- Carries a camera's lengthwise rail, and itself slides sideways under a machine's arm.
- Datum: centreline x = 0; front cross rail y = 0, rearward positive.
- Above: carriages at x = ±28, y = 0 and 130, on 17 mm spacers, M3 holes 10 x 15 mm apart; a drive-nut post at x = 0, y = 103, two M3 14 mm apart.
- Below: a 12 mm rail, 330 mm long, middle at y = 155, M3 holes every 25 mm; end bumpers and switches on M3.
- Ends: a front bar at y = -16 and a motor plate at y = 325, on M3.
- Sides: cover sheets 127 mm apart inside, on M3.
- Leads pass down at x = -42, y = 235 to 285.
- Load: a 4 kg camera box on carriages 52 mm apart, its centre 80 mm ahead of the front one. For pictures the front one stands near y = 40.
- The picture must stay steady. 200 a year.

Everything around the camera slide meets here, so one flat plate takes the place of a frame: 127 x 341 x 8 mm, milled from 6061-T6.

The edges carry M3 threads for side sheets, front bar and motor plate. In 8 mm they keep 2.5 mm of metal on either side.

The box's weight pulls 40 x 132 / 52 = 100 N on the rail's front carriage. For pictures that carriage stands between the cross rails, where the plate sags at most 100 x 130³ / (48 x 69,000 x 5419) = 0.012 mm, little enough for a steady picture.

Two long M3 screws per cross carriage pass through plate and spacer, set diagonally. Their heads are sunk 3 mm from below, flush with the face where the camera runs. The rail's threads go right through, as 8 mm leaves no useful floor.

A round-cornered window of 24 x 70 mm lets the leads through. The plate is powder-coated black, with the seats of rail, spacers and nut post masked and all threads and counterbores plugged, so that rail and carriages are clamped on bare metal. The cross holes are drilled in a jig.

The model, in build123d:

```python
"""Slide plate."""

import math
from functools import cache
from itertools import product as grid
from typing import NamedTuple
from build123d import *

X, Y, Z = Vector(1, 0, 0), Vector(0, 1, 0), Vector(0, 0, 1)
AXES = {"X": X, "Y": Y, "Z": Z}
ADD, CUT = Mode.ADD, Mode.SUBTRACT
BOTH = (-1, 1)
TABLE_RANGE, ARM_RANGE, HEAD_RANGE = (-95, 205), (-80, 170), (-192, 0)
SCAN_RANGE = (-30, 30)
REACH_RANGE = (-25, 200)
LIFT_RANGE = (-16, 9)
TOOL_Y = 352  # the upright axis of the machine's tools
BUFFER, TRIP = 3, 2  # rubber pads at the ends of the slides; how far before them a switch trips
BED_Z = 254
X_SCREW_Y = 427
X_HOLDER = (-130, -90)
X_SLOT = (X_HOLDER[0] + TABLE_RANGE[0] - BUFFER, X_HOLDER[1] + TABLE_RANGE[1] + BUFFER)
CHEEK_X = (97, 117)
LIFT_BLOCK_Y = (701, 771)
LIFT_BLOCK_Z = (344, 414)
ARM_PLATE_TOP = 640
COVER_T = 1.5
Y_SCREW_X = -15
Y_POST = (828, 852)
Y_SLOT = (Y_POST[0] - ARM_RANGE[1] - BUFFER, Y_POST[1] - ARM_RANGE[0] + BUFFER)
Z_PLATE_Y = (426, 438)
Z_HOLDER = (890, 914)
Z_SLOT = (Z_HOLDER[0] + HEAD_RANGE[0] - BUFFER, Z_HOLDER[1] + BUFFER)
SPINDLE_SHELF = (850, 872)
FLAG_R = 24
CONTACT_POST = (-18, TOOL_Y - FLAG_R - 6)
CONTACT_RISE = 15
SHROUD_HALF = 65
SHROUD_Y = (484, 825)
SLIDE_Z = (595, 603)
SPACER_X = 28
SCAN_RAIL_Y = (500, 630)
SCAN_Y = 603
SCAN_SLOT = 6 + SCAN_RANGE[1] + BUFFER
REACH_BLOCK_Y = (540, 592)
REACH_RAIL = (655, 330)


class Rail(NamedTuple):
    """A catalogue profile rail and its block."""
    width: float
    height: float
    pitch: float
    bolt: float
    seat: float
    total: float
    block_w: float
    block_l: float
    gap: float
    across: float
    along: float


RAILS = {
    "MGN9C": Rail(9, 6.5, 20, 3, 3, 10, 20, 28.9, 2, 15, 10),
    "MGN12H": Rail(12, 8, 25, 3, 3.5, 13, 27, 45.4, 3, 20, 20),
    "MGN15C": Rail(15, 10, 40, 3, 5.5, 16, 32, 42, 4, 25, 20),
    "MGN15H": Rail(15, 10, 40, 3, 5.5, 16, 32, 58.8, 4, 25, 25),
    "EGW20CA": Rail(20, 15.5, 60, 6, 0, 28, 59, 69, 6, 49, 32),
}
PITCH = {2.5: 0.45, 3: 0.5, 4: 0.7, 5: 0.8, 6: 1, 8: 1.25, 16: 2}
CLEARANCE = {2.5: 2.9, 3: 3.4, 4: 4.5, 5: 5.5, 6: 6.6, 8: 9}
COUNTERBORE = {2.5: 5, 3: 6, 4: 8, 5: 9.5, 6: 11, 8: 14}


class Screws(NamedTuple):
    """A set of like screws: where their heads bear, the way the heads look, and how deep they are sunk."""
    kind: str
    d: float
    length: float
    way: Vector
    at: list
    sink: float = 0

    @property
    def name(self):
        if self.kind == "ISO2338":
            return f"Dowel {self.d}x{self.length}"
        return f"{dict(ISO4762='Cap', ISO7380='Button', ISO10642='Countersunk', ISO4026='Set')[self.kind]} screw M{self.d}x{self.length}"


def screws(kind):
    return lambda d, length, way, at, sink=0: Screws(kind, d, length, way, [Vector(p) for p in at], sink)


cap, button, sunk, grub, dowel = map(screws, ("ISO4762", "ISO7380", "ISO10642", "ISO4026", "ISO2338"))


def point(axis, u, v, w):
    """u and v lie across the axis, w along it."""
    return Vector({"X": (w, u, v), "Y": (u, w, v), "Z": (u, v, w)}[axis])


def on(axis, w, spots):
    return [point(axis, u, v, w) for u, v in spots]


def sides(make):
    """The left and the right one of a pair."""
    return {s: make(s) for s in BOTH}


def rail_holes(kind, length):
    pitch = RAILS[kind].pitch
    count = int((length - 10) // pitch) + 1
    return [pitch * (k - (count - 1) / 2) for k in range(count)]


def rail_screws(kind, length, seat, way, along, every, screw):
    holes = rail_holes(kind, length)
    return cap(3, screw, way, [Vector(seat) + along * h + way * RAILS[kind].seat for h in holes[(len(holes) - 1) % every // 2::every]])


def studs(way, at):
    """The M3 studs of standoffs and bumpers, as screws."""
    return cap(3, 6, way, at)


S_SCAN_BLOCKS = cap(3, 25, -Z, [(s * SPACER_X + j * 5, y + j * s * 7.5, SLIDE_Z[0] + 3) for s, y, j in grid(BOTH, SCAN_RAIL_Y, BOTH)], 3)
S_SCAN_POST = cap(3, 12, -Z, [(0, SCAN_Y + s * 7, SLIDE_Z[0] + 3.5) for s in BOTH], 3.5)
S_REACH_RAIL = rail_screws("MGN12H", REACH_RAIL[1], (0, REACH_RAIL[0], SLIDE_Z[0]), -Z, Y, 3, 10)
S_REACH_PLATE = cap(3, 14, Y, [(x, SHROUD_Y[1] + 8, sum(SLIDE_Z) / 2) for x in (0, 14)])
S_SHROUD_BAR = button(3, 12, -Y, [(s * 36, SHROUD_Y[0] - 6, sum(SLIDE_Z) / 2) for s in BOTH])
S_SHROUD = sides(lambda s: button(3, 8, X * s, [(s * SHROUD_HALF, y, sum(SLIDE_Z) / 2) for y in (492, 660, 805)]))
REACH_STOPS = [(-10.5, y + end + s * (RAILS["MGN12H"].block_l / 2 + 4)) for y, end, s in zip(REACH_BLOCK_Y, REACH_RANGE, BOTH)]
EYE = 18
SET_BACK = BUFFER + TRIP + EYE
SENSORS = {
    "table": ("frame", [((x, X_SCREW_Y + 50, BED_Z), -Z, -Y) for x in (X_SLOT[0] + BUFFER + TRIP, X_SLOT[1] - BUFFER - TRIP)]),
    "arm": ("arm", [((Y_SCREW_X + 23, Y_SLOT[0] + SET_BACK, ARM_PLATE_TOP), Z, -Y), ((Y_SCREW_X + 23, Y_SLOT[1] - SET_BACK, ARM_PLATE_TOP), Z, Y)]),
    "head": ("arm", [((22, Z_PLATE_Y[1], Z_SLOT[0] + SET_BACK), Y, -Z), ((22, Z_PLATE_Y[1], Z_SLOT[1] - SET_BACK), Y, Z)]),
    "scan": ("arm", [((s * (SCAN_SLOT - SET_BACK), SCAN_Y - 18, ARM_PLATE_TOP), Z, X * s) for s in BOTH]),
    "reach": ("scan", [((-19, y, SLIDE_Z[0]), -Z, Y * s) for y, s in ((513, -1), (794, 1))]),
    "lift": ("frame", [((s * CHEEK_X[0], LIFT_BLOCK_Y[1] + 23, z), -X * s, -Y) for s, z in ((s, z + end - s * TRIP) for s, z, end in zip(BOTH, LIFT_BLOCK_Z, LIFT_RANGE))]),
    "turn": ("head", [((EYE, TOOL_Y + 30, SPINDLE_SHELF[1]), Z, -X)]),
    "contact": ("head", [((*CONTACT_POST, SPINDLE_SHELF[1] + CONTACT_RISE), Z, X)]),
}
S_SENSORS = {k: [cap(3, 14, way, [Vector(p) + way * 8]) for p, way, _ in spots] for k, (_, spots) in SENSORS.items()}


def outline(axis, w, corners):
    """A face across the axis at w, through corners (u, v) or (u, v, radius)."""
    spots, runs = [point(axis, *c[:2], w) for c in corners], []
    for k, (here, corner) in enumerate(zip(spots, corners)):
        r = corner[2] if len(corner) > 2 else 0
        back, ahead = (spots[k - 1] - here).normalized(), (spots[(k + 1) % len(spots)] - here).normalized()
        half = math.radians(back.get_angle(ahead)) / 2
        middle = here + (back + ahead).normalized() * (r / math.sin(half) - r) if r else None
        runs.append((here + back * (r / math.tan(half)), middle, here + ahead * (r / math.tan(half))))
    edges = []
    for (start, middle, end), following in zip(runs, runs[1:] + runs[:1]):
        if middle is not None:
            edges.append(Edge.make_three_point_arc(start, middle, end))
        if (following[0] - end).length > 1e-5:
            edges.append(Edge.make_line(end, following[0]))
    return Face(Wire(edges))


def rect(u0, u1, v0, v1, r=0):
    return [(u0, v0, r), (u1, v0, r), (u1, v1, r), (u0, v1, r)]


def prisms(axis, outlines, a, b, mode=ADD):
    extrude([outline(axis, a, corners) for corners in outlines], amount=abs(b - a), dir=AXES[axis] * math.copysign(1, b - a), mode=mode)


def prism(axis, corners, a, b, mode=ADD):
    prisms(axis, [corners], a, b, mode)


def block(x0, x1, y0, y1, z0, z1, mode=ADD, r=0):
    prism("Z", rect(x0, x1, y0, y1, r), z0, z1, mode)


def flat(sets):
    """Screw sets from any nesting of lists and pairs."""
    for s in sets:
        yield from [s] if isinstance(s, Screws) else flat(s.values() if isinstance(s, dict) else s)


def pass_holes(*sets):
    """Clearance holes, with their counterbores and countersinks."""
    tools = []
    for s in flat(sets):
        for p in s.at:
            tools.append(Solid.make_cylinder(CLEARANCE[s.d] / 2, s.length, Plane(p, z_dir=-s.way)))
            if s.kind == "ISO10642":
                tools.append(Solid.make_cone(1.12 * s.d, s.d / 2, 0.62 * s.d, Plane(p, z_dir=-s.way)))
            if s.sink:
                tools.append(Solid.make_cylinder(COUNTERBORE[s.d] / 2, s.sink, Plane(p, z_dir=s.way)))
    add(tools, mode=CUT)


def tap_holes(piece, *sets):
    """Threads at their major diameter: blind with a deeper core hole, or through where no floor would be left."""
    tools = []
    for s in flat(sets):
        thread = s.length + (2 if s.d > 5 else 1)
        core = thread + 2.5 * PITCH[s.d]
        for p in s.at:
            mouth = p + s.way * (8 if s.kind == "ISO4026" else 0)
            blind = s.kind != "ISO4026" and piece.part.is_inside(p - s.way * (core + s.d / 2))
            tools.append(Solid.make_cylinder(s.d / 2, (mouth - p).length + (thread if blind or s.kind == "ISO4026" else core + s.d / 2), Plane(mouth, z_dir=-s.way)))
            if blind:
                tools.append(Solid.make_cylinder((s.d - PITCH[s.d]) / 2, core, Plane(p, z_dir=-s.way)))
    add(tools, mode=CUT)


@cache
def make_slide_plate():
    """Hangs from the cross carriages and carries the camera's rail. Drawn where it stands in the machine: the front cross rail, the brief's y = 0, is at y = 500 here, and the plate's underside at z = 595."""
    half = SHROUD_HALF - COVER_T
    with BuildPart() as plate:
        block(-half, half, *SHROUD_Y, *SLIDE_Z)
        prism("Z", rect(-54, -30, 725, 795, 9), *SLIDE_Z, CUT)  # for the camera's leads
        pass_holes(S_SCAN_BLOCKS, S_SCAN_POST)
        tap_holes(plate, S_REACH_RAIL, S_REACH_PLATE, S_SHROUD_BAR, S_SHROUD, S_SENSORS["reach"], studs(-Z, on("Z", SLIDE_Z[0], REACH_STOPS)))
    return plate.part


result = make_slide_plate()
```
